This piece joins one rotor and its motor to a toy quadcopter's body. Datum: ground z = 0, origin midway between the four rotors, nose toward -y, left +x.

1. Rotor axis at (76, -76). Its 1.95 mm shaft runs in two bushes, 4 mm outside and 3 long, at z = 28.2 to 31.2 and 43.2 to 46.2. A 4.6 mm collar turns on the upper one.
2. Motor: 8.5 x 20 mm, shaft down, lower face at z = 28.3, axis 13 mm from the rotor's toward the body. Gears below need that distance held. It needs cooling and a way out for two leads.
3. Body: two 4 mm posts at (17.5, -24.6) and (17.5, -43.7), tops at z = 32.5, each with a pilot for a 1.7 mm screw. The side opening lies on a line from the rotor axis at 39 degrees to the x axis; it is 19 mm wide, up to z = 38.6.
4. A removable cover closes it below z = 30. Five 1.4 mm screws hold it from below, at (61.1, -57.9), (55.2, -65.1), (37.2, -36.6), (34.2, -49.8) and (87.9, -85.6). Their bosses end at z = 24.5, the last one at 26.5.
5. Blades pass at z = 52 above the motor.
6. Loads: 0.62 N lift, and a 25 N sideways knock at the rotor axis.
7. A clip-on blade guard pushes two tongues 5 mm in from the side away from the body, at z = 26.5 to 30, just above the large gear. They need stops 9 mm from the rotor axis. The guard's yoke clips round the ear of the outermost cover screw.

Make 100,000 a year; walls of at least 0.9 mm.

One ABS injection moulding holds both bushes and the motor, so the gears' centre distance comes from the mould and not from assembly.

The bushes press into 3.95 mm seats in a slim tower. The lower one goes in from below against a shoulder, which takes the lift. The motor pushes up into a second tower. A tight 8.4 mm seat grips its top 1.5 mm, and three crush ribs hold it down to z = 32, close to the gears. Four slots leave the tower's cap on four fingers and let air in; a groove beside the can takes the leads.

The knock acts 72 mm from the posts' middle. They are 19.1 mm apart, so each takes about 100 N. Two sockets, 4.1 mm wide and 2.5 deep, carry it: one inside the arm, the other in an ear on the side wall, which a rib stiffens from inside. A 1.2 mm floor lies under each screw head.

Walls are 0.92 mm, and the open underside lets the core out. Two places need care to keep the 0.9 mm asked. The two 1 mm dimples in the crown would leave 0.72 mm under them, so a pad 0.2 mm deep backs each one and keeps 0.92 mm. The hollow between the towers leaves 1 mm beside the motor. If it ended 0.3 mm nearer, it would leave 0.76 mm, and its core would catch 0.26 mm behind the motor's sleeve on the way out.

CAD program (CadQuery, mm):

```python
"""Front left arm. Origin on the ground under the rotor's axis, x along the arm toward the body, z up."""

import math
import cadquery as cq

WALL, PLATE = 0.92, 1  # of the shells, and of the small flat pieces
DRAFT = 1  # degrees
RIB_DRAFT = 0.6  # degrees
SHUT_DRAFT = 3  # degrees, where steel shuts on steel
SEAM_Z = 30  # where the arm meets its cover
BODY_CLEAR = 2
BODY_HEAD = 3.6
ARM_PILOT = 1.1
ARM_BOSS = 2.9
PILOT_DEPTH = 4.8
ROTOR_XY = 76
ARM_ANGLE = 39
ARM_HALF, ARM_FLARE = 6.3, 0.048  # half width at the rotor's axis, and its growth along x
ARM_CROWN_Z, ARM_RISE, ARM_BEVEL = 34.8, 0.058, (2, 3.2)
ARM_SOLE_Z, ARM_SOLE_BEVEL, ARM_SPAN = 22.3, 1, (13, 95)
ARM_PANELS, ARM_PANEL_RIM, ARM_PANEL_DEPTH, ARM_PANEL_SKEW = ((22, 38), (42.5, 59)), 1.6, 0.7, 2
ARM_DIMPLES = (27, 55)
DIMPLE_D = 1
ARM_SCREW_X, ARM_SCREW_IN, ARM_SEAT_Z = (23, 49, 55), 2.75, 23.6
ROOT_TOP_X = 13.8
ROOT_Y = -21
ROOT_SCREWS = [(17.5, -24.6), (17.5, -43.7)]
ROOT_BOSS_Z, ROOT_EAR_Z, ROOT_FLOOR = 32.5, 35, 1.2
ROOT_POST_D, ROOT_TUBE_D = 4, 6.1
ROOT_GUSSET = 4.5
POD_R, PEAR_X, PEAR_R = 14.2, 15.5, 6
POD_RIM_Z = 32.3
POD_DECK_Z = 35.6
POD_BEVEL = 3
POD_POCKET = [(4.8, -2.2, 1.5), (8, -4.3, 2), (12, -3.6, 0.8), (12, 3.6, 0.8), (8, 4.3, 2), (4.8, 2.2, 1.5)]
POD_POCKET_Z, POD_POCKET_ANGLES = 33.4, (90, 180, 270)
EAR_X = -15.3
EAR_Z = 26.5
EAR_TOP_Z = 32
GUARD_SLOT_Z = EAR_Z
GUARD_RIB_ANGLE = 30
GUARD_STOP_R = (6.6, 9)
SHAFT_TOWER_R, SHAFT_TOWER_Z, TOWER_HOLE, TOWER_HOLE_X, TOWER_BLEND = 3.5, 46.5, 1.4, 5.8, 0.9
MOTOR_TOWER_R, MOTOR_TOWER_Z, TOWER_SLOT_Z, TOWER_SLOT, TOWER_CAP_R = 5.15, 51, 43.6, 1.6, 3.3
LEAD_WAY = 1.1  # groove beside the motor
MOTOR_D = 8.5
MOTOR_L = 20
MOTOR_Z = 28.3
MOTOR_SEAT, MOTOR_GRIP, MOTOR_SLEEVE_D, MOTOR_SLEEVE_Z, MOTOR_RIB, MOTOR_RIB_GRIP = 8.4, 1.5, 10.9, 31, 0.9, 0.04
MODULE = 0.4
PINION_TEETH = 9
GEAR_TEETH = 56
MOTOR_X = MODULE * (PINION_TEETH + GEAR_TEETH) / 2
BUSH_D = 4
BUSH_L = 3
BUSH_SEAT = 3.95
BUSH_ZS = (28.2, 43.2)
TOWER_BORE = 2.8
COLLAR_D = 4.6
LEAD_IN = 0.3


def lean(height, degrees=DRAFT):
    return abs(height) * math.tan(math.radians(degrees))


def both_sides(half):
    """The points of the left side, then their mirror images on the right."""
    return [*half, *((-x, *rest) for x, *rest in reversed(half) if x)]


def rect(x0, x1, y0, y1, r=0):
    (x0, x1), (y0, y1) = sorted((x0, x1)), sorted((y0, y1))
    return [(x0, y0, r), (x1, y0, r), (x1, y1, r), (x0, y1, r)]


def turned(angle, x=0):
    """A turn about the vertical through x."""
    return cq.Location((x, 0, 0), (0, 0, 1), angle)


def group(solids):
    """A workplane that holds several solids."""
    return cq.Workplane("XY").newObject(list(solids))


def outline(corners, z=0, inset=0):
    """A closed wire at height z through anticlockwise corners (x, y, radius), moved inward by inset."""
    points, turns = [cq.Vector(x, y, z) for x, y, _ in corners], []
    for k, (point, (_, _, r)) in enumerate(zip(points, corners)):
        come, go = (point - points[k - 1]).normalized(), (points[(k + 1) % len(points)] - point).normalized()
        angle = math.atan2(come.cross(go).z, come.dot(go))
        inward = cq.Vector(0, 0, 1).cross(come + go).normalized()
        corner = point + inward * (inset / math.cos(angle / 2))
        r = r and max(r - math.copysign(1, angle) * inset, 0.2)
        reach = r * math.tan(abs(angle) / 2)
        middle = corner + inward * math.copysign(r / math.cos(angle / 2) - r, angle)
        turns.append((corner - come * reach, middle, corner + go * reach, r))
    edges = []
    for k, (start, middle, end, r) in enumerate(turns):
        if r:
            edges.append(cq.Edge.makeThreePointArc(start, middle, end))
        edges.append(cq.Edge.makeLine(end, turns[(k + 1) % len(turns)][0]))
    return cq.Wire.assembleEdges(edges)


def pear(r0, x0, r1, x1, z):
    """A closed wire round a large circle at x0 and a small one at x1."""
    c = (r0 - r1) / (x1 - x0)
    s = math.sqrt(1 - c * c)
    return (
        cq.Workplane("XY", origin=(0, 0, z))
        .moveTo(x0 + r0 * c, r0 * s)
        .threePointArc((x0 - r0, 0), (x0 + r0 * c, -r0 * s))
        .lineTo(x1 + r1 * c, -r1 * s)
        .threePointArc((x1 + r1, 0), (x1 + r1 * c, r1 * s))
        .close()
        .val()
    )


def ruled(*wires):
    return cq.Solid.makeLoft(list(wires), True)


def prism(corners, z0, z1, draft=0, inset=0):
    """Has the outline's size at z0 and narrows by the draft toward z1; a negative draft widens it."""
    if not draft:
        return cq.Solid.extrudeLinear(outline(corners, z0, inset), [], cq.Vector(0, 0, z1 - z0))
    return ruled(outline(corners, z0, inset), outline(corners, z1, inset + lean(z1 - z0, draft)))


def post(x, y, root_z, tip_z, d, draft=DRAFT):
    """A boss or core pin that measures d at its tip and widens toward its root."""
    height, base, way = abs(tip_z - root_z), cq.Vector(x, y, root_z), cq.Vector(0, 0, tip_z - root_z)
    if not draft:
        return cq.Solid.makeCylinder(d / 2, height, base, way)
    return cq.Solid.makeCone(d / 2 + lean(height, draft), d / 2, height, base, way)


def pilot(x, y, mouth_z, depth=PILOT_DEPTH):
    """The hole for a thread-forming screw that enters at mouth_z and goes up."""
    return post(x, y, mouth_z - 0.1, mouth_z + depth, ARM_PILOT - 2 * lean(depth - PILOT_DEPTH / 3))


def arm_place():
    return cq.Location((ROTOR_XY, -ROTOR_XY, 0), (0, 0, 1), 180 - ARM_ANGLE)


def half_width(x):
    return ARM_HALF + ARM_FLARE * x


def crown_z(x):
    return ARM_CROWN_Z + ARM_RISE * x


def beam(half_section):
    """A beam along x from half of its cross-section, which is a function of x."""
    return ruled(*(
        cq.Wire.makePolygon([cq.Vector(x, y, z) for y, z in both_sides(half_section(x))], close=True)
        for x in ARM_SPAN
    ))


def beam_top(inset=0):
    def half_section(x):
        y, top = half_width(x) - inset, crown_z(x) - inset
        knee = crown_z(x) - ARM_BEVEL[1] - inset / 3
        return [(y, SEAM_Z), (y - lean(knee - SEAM_Z, SHUT_DRAFT), knee), (y - (top - knee) * ARM_BEVEL[0] / ARM_BEVEL[1], top)]

    return beam(half_section)


def beam_bottom(inset=0):
    def half_section(x):
        y, sole = half_width(x) - inset, ARM_SOLE_Z + inset
        knee_y, bevel = y - lean(SEAM_Z - sole, SHUT_DRAFT), ARM_SOLE_BEVEL - inset * 0.6
        return [(y, SEAM_Z), (knee_y, sole + bevel), (knee_y - bevel, sole)]

    return beam(half_section)


def root_limit():
    """What is kept of the arm above the seam, in the arm's coordinates."""
    kept = prism(rect(ROOT_TOP_X, 2 * ROTOR_XY, ROOT_Y, -2 * ROTOR_XY), SEAM_Z - 6, SEAM_Z + 32, SHUT_DRAFT, -lean(6, SHUT_DRAFT))
    return kept.moved(arm_place().inverse)


def pod_outline(z, inset):
    return pear(POD_R - inset, 0, PEAR_R - inset, PEAR_X, z)


def arm_top_skin(inset=0):
    pod = ruled(
        pod_outline(SEAM_Z, inset),
        pod_outline(POD_RIM_Z - 0.45 * inset, inset + 0.05),
        pod_outline(POD_DECK_Z - inset, POD_BEVEL + 0.45 * inset),
    )
    return cq.Workplane(obj=pod).union(beam_top(inset))


def arm_screws():
    """Two by the pod and two by the root, where the arm's longer side has its screw further in."""
    near, short, long = ARM_SCREW_X
    return [(x, way * (half_width(x) - ARM_SCREW_IN)) for x, way in ((near, -1), (near, 1), (long, -1), (short, 1))]


def arm_panels():
    """Outlines of the two sunk panels along the crown."""
    panels = []
    for (x0, x1), skew in zip(ARM_PANELS, (0, -ARM_PANEL_SKEW)):
        y0, y1 = (half_width(x) - ARM_BEVEL[0] - ARM_PANEL_RIM for x in (x0, x1))
        panels.append([(x0, -y0, 1.5), (x1 - skew, -y1, 1.5), (x1 + skew, y1, 1.5), (x0, y0, 1.5)])
    return panels


def root_holes():
    """The inner socket and the one in the ear, in the arm's coordinates."""
    return [(arm_place().inverse * cq.Location((x, y, 0))).toTuple()[0][:2] for x, y in ROOT_SCREWS]


def motor_tower():
    r, rise = MOTOR_TOWER_R, MOTOR_TOWER_Z - POD_RIM_Z
    return ruled(pear(r + lean(rise), MOTOR_X, r - 1.6, MOTOR_X + 3.5, POD_DECK_Z - WALL / 2),
                 pear(r, MOTOR_X, r - 2, MOTOR_X + 2.6, MOTOR_TOWER_Z - 0.8),
                 pear(r - 0.6, MOTOR_X, r - 2.6, MOTOR_X + 2.6, MOTOR_TOWER_Z))


def shaft_tower():
    r, flare = SHAFT_TOWER_R, lean(SHAFT_TOWER_Z - POD_RIM_Z)
    return ruled(pear(r + flare, 0, r + flare - 0.3, MOTOR_X - 2, POD_DECK_Z - WALL / 2),
                 pear(r, 0, r - 0.3, MOTOR_X - 2, SHAFT_TOWER_Z))


def tower_blend():
    """The shaft's tower flares into the deck."""
    r = SHAFT_TOWER_R + lean(SHAFT_TOWER_Z - POD_RIM_Z)
    steps = ((1.3, -0.1), (0.3, 0.3), (-0.1, 1.3))  # out from the tower and up from the deck, as shares of the blend
    return ruled(*(pear(r + out * TOWER_BLEND * 0.8, 0, r - 0.4, MOTOR_X - 2, POD_DECK_Z + up * TOWER_BLEND) for out, up in steps))


def tower_slots():
    """Four slots that leave the cap on four fingers; the motor's leads turn in the inner one."""
    slots = []
    for angle in (0, 90, 180, 270):
        floor_z = SHAFT_TOWER_Z if angle == 180 else TOWER_SLOT_Z
        slot = prism(rect(TOWER_CAP_R, MOTOR_TOWER_R + 1.5, -TOWER_SLOT / 2, TOWER_SLOT / 2), floor_z + 0.2, MOTOR_TOWER_Z + 1, -SHUT_DRAFT)
        slots.append(slot.moved(turned(angle, MOTOR_X)))
    return slots


def arm_top():
    """The left arm's upper half, with the pod's deck and the towers of shaft and motor."""
    roots, boss_z, motor_top = root_holes(), ARM_SEAT_Z + WALL, MOTOR_Z + MOTOR_L
    (inner, (ear_x, ear_y)), tube_r = roots, ROOT_TUBE_D / 2
    socket_d = ROOT_POST_D + 0.1
    crown = cq.Location(cq.Plane(origin=(0, 0, ARM_CROWN_Z), xDir=(1, 0, ARM_RISE), normal=(-ARM_RISE, 0, 1)))
    guard_ribs = [turned(180 + way * GUARD_RIB_ANGLE) for way in (-1, 1)]

    top = arm_top_skin().cut(arm_top_skin(WALL))

    backing = [(0, -2.2, 0), *POD_POCKET[1:-1], (0, 2.2, 0)]
    pads = (
        group(prism(backing, POD_POCKET_Z - WALL, POD_DECK_Z, inset=-WALL).moved(turned(angle)) for angle in POD_POCKET_ANGLES)
        .combine()
        .union(group(prism(panel, -ARM_PANEL_DEPTH - WALL, 0, -25, -0.6).moved(crown) for panel in arm_panels()))
        .union(group(post(x, 0, -ARM_PANEL_DEPTH, -ARM_PANEL_DEPTH - 0.2 - WALL, DIMPLE_D + 2 * WALL, 15).moved(crown) for x in ARM_DIMPLES))  # a full wall under each dimple
        .union(group(prism(rect(x - 0.6, x + 0.6, y, 2 * y), SEAM_Z + 0.3, SEAM_Z + 10, -RIB_DRAFT) for x, y in arm_screws()))
        .union(group(post(x, y, SEAM_Z + 10, boss_z, ARM_BOSS) for x, y in arm_screws()))
        .union(group(prism(rect(GUARD_STOP_R[0], POD_R, -WALL / 2, WALL / 2), SEAM_Z, POD_DECK_Z, -RIB_DRAFT).moved(turn) for turn in guard_ribs))
    )

    # The inner socket hangs from the crown, and ribs tie it and the ear to the side walls
    (x, y), wall_y = ROOT_SCREWS[0], half_width(ear_x)
    socket_rib = prism(rect(x, x + 20, y - PLATE / 2, y + PLATE / 2), SEAM_Z + 0.3, SEAM_Z + 10, -RIB_DRAFT)
    pads = (
        pads.union(post(*inner, SEAM_Z + 10, SEAM_Z, ROOT_TUBE_D + 0.2))
        .union(socket_rib.moved(arm_place().inverse))
        .union(prism(rect(ear_x - PLATE / 2, ear_x + PLATE / 2, wall_y - ROOT_GUSSET, wall_y), SEAM_Z + 0.3, SEAM_Z + 10, -RIB_DRAFT))
        .intersect(arm_top_skin(WALL / 2).union(beam_bottom(WALL / 2)))
    )
    top = top.union(pads)
    top = top.union(group(prism(rect(*GUARD_STOP_R, -WALL / 2, WALL / 2), SEAM_Z, GUARD_SLOT_Z, RIB_DRAFT).moved(turn) for turn in guard_ribs))

    # The ear at the pod's tip takes the cover's fifth screw
    top = top.union(post(EAR_X, 0, SEAM_Z, EAR_Z, ARM_BOSS + 0.2))
    top = top.union(prism(rect(EAR_X - 1.6, EAR_X + 2.4, -1.6, 1.6, 1.55), SEAM_Z, EAR_TOP_Z, SHUT_DRAFT))

    # Towers, and their sleeves under the deck
    top = top.union(group([shaft_tower(), motor_tower(), tower_blend()]))
    top = top.union(post(0, 0, POD_DECK_Z - 0.3, BUSH_ZS[0] + 0.3, BUSH_D + 2.2))
    top = top.union(post(MOTOR_X, 0, POD_DECK_Z - 0.3, MOTOR_SLEEVE_Z, MOTOR_SLEEVE_D))
    seat, floor, ceiling = BUSH_SEAT / 2, BUSH_ZS[0] + BUSH_L, BUSH_ZS[1]
    shaft_bore = (
        cq.Workplane("XZ")
        .polyline([
            (0, BUSH_ZS[0]), (seat + 2 * LEAD_IN, BUSH_ZS[0]), (seat, BUSH_ZS[0] + 2 * LEAD_IN), (seat, floor),
            (TOWER_BORE / 2 + lean(ceiling - floor), floor), (TOWER_BORE / 2, ceiling), (seat, ceiling),
            (seat, SHAFT_TOWER_Z - 0.8), (seat + LEAD_IN, SHAFT_TOWER_Z - 0.5), (COLLAR_D / 2 + 0.3, SHAFT_TOWER_Z - 0.5),
            (COLLAR_D / 2 + 0.3, SHAFT_TOWER_Z), (0, SHAFT_TOWER_Z),
        ])
        .close()
        .revolve(360, (0, 0, 0), (0, 1, 0))
    )
    top = top.cut(shaft_bore)
    seat, grip_z = MOTOR_SEAT / 2, motor_top - MOTOR_GRIP
    motor_bore = (
        cq.Workplane("XZ", origin=(MOTOR_X, 0, 0))
        .polyline([
            (0, MOTOR_SLEEVE_Z), (seat + lean(grip_z - MOTOR_SLEEVE_Z), MOTOR_SLEEVE_Z), (seat, grip_z), (seat, motor_top),
            (seat - 0.7, motor_top), (seat - 0.9, MOTOR_TOWER_Z - WALL), (0, MOTOR_TOWER_Z - WALL),
        ])
        .close()
        .revolve(360, (0, 0, 0), (0, 1, 0))
    )
    top = top.cut(motor_bore)

    # Three crush ribs, whose crests have no draft, grip the can down to the sleeve's mouth and hold the gears' centres
    taper = prism(rect(-1, 1, -MOTOR_RIB / 2, MOTOR_RIB / 2), grip_z + 0.1, MOTOR_SLEEVE_Z, DRAFT)
    rib = (
        cq.Workplane("XZ")
        .polyline([
            (-MOTOR_RIB_GRIP, MOTOR_SLEEVE_Z + 3 * LEAD_IN), (0.3, MOTOR_SLEEVE_Z), (0.6, MOTOR_SLEEVE_Z),
            (0.6, grip_z + 0.1), (-MOTOR_RIB_GRIP, grip_z + 0.1),
        ])
        .close()
        .extrude(MOTOR_RIB, both=True)
        .intersect(taper)
        .val()
    )
    top = top.union(group(rib.moved(turned(angle, MOTOR_X) * cq.Location((MOTOR_D / 2, 0, 0))) for angle in (60, 180, 300)))
    top = top.cut(prism(rect(MOTOR_X, MOTOR_X + MOTOR_D / 2 + LEAD_WAY, -TOWER_SLOT / 2 + 0.05, TOWER_SLOT / 2 - 0.05), TOWER_SLOT_Z + 0.2, SEAM_Z, -RIB_DRAFT))
    sleeve_x = MOTOR_X + MOTOR_SLEEVE_D / 2  # the leads leave by a notch in the sleeve, open up to the crown
    top = top.cut(prism(rect(MOTOR_X, sleeve_x + PLATE, -TOWER_SLOT / 2 - 0.3, TOWER_SLOT / 2 + 0.3), crown_z(sleeve_x) - WALL, SEAM_Z, -SHUT_DRAFT))
    # The hollow between the towers stops short of the motor's sleeve, so that its core draws out past it
    top = top.cut(prism(rect(SHAFT_TOWER_R - 0.2, MOTOR_X - MOTOR_TOWER_R - 0.5, -2.3, 2.3, 0.8), SHAFT_TOWER_Z - WALL, POD_RIM_Z, -RIB_DRAFT))
    top = top.cut(post(TOWER_HOLE_X, 0, SHAFT_TOWER_Z - 2, SHAFT_TOWER_Z + 1, TOWER_HOLE, 0))
    top = top.cut(group(tower_slots()))

    # Sunk pockets in the deck, and two sunk panels along the crown
    top = top.cut(group(prism(POD_POCKET, POD_POCKET_Z, POD_DECK_Z + 1, -SHUT_DRAFT).moved(turned(angle)) for angle in POD_POCKET_ANGLES))
    top = top.cut(group(prism(panel, -ARM_PANEL_DEPTH, 0.2, -25).moved(crown) for panel in arm_panels()))
    top = top.cut(group(post(x, 0, 0, -ARM_PANEL_DEPTH - 0.2, DIMPLE_D, 15).moved(crown) for x in ARM_DIMPLES))

    top = top.cut(group([*(pilot(x, y, boss_z) for x, y in arm_screws()), pilot(EAR_X, 0, EAR_Z, PILOT_DEPTH - 0.2)]))
    top = top.intersect(root_limit())

    # The root's ear, the two sockets and the wells for their screws
    near, far = half_width(ear_x) - WALL * 0.7, ear_y + tube_r + 0.1
    plan = [(x, y, tube_r if y == far else 0) for x, y, _ in rect(ear_x - tube_r - 0.1, ear_x + tube_r + 0.1, near, far)]
    top = top.union(prism(plan, SEAM_Z, ROOT_EAR_Z, DRAFT))
    for x, y in roots:
        top = (
            top.cut(post(x, y, SEAM_Z - 0.1, ROOT_BOSS_Z, socket_d, RIB_DRAFT))
            .cut(post(x, y, SEAM_Z - 0.1, SEAM_Z + LEAD_IN, socket_d, 45))
            .cut(post(x, y, SEAM_Z + 11, ROOT_BOSS_Z + ROOT_FLOOR, BODY_HEAD, RIB_DRAFT))
            .cut(post(x, y, ROOT_BOSS_Z - 0.1, ROOT_BOSS_Z + ROOT_FLOOR + 0.1, BODY_CLEAR, 0))
        )
    return top


result = arm_top()
```
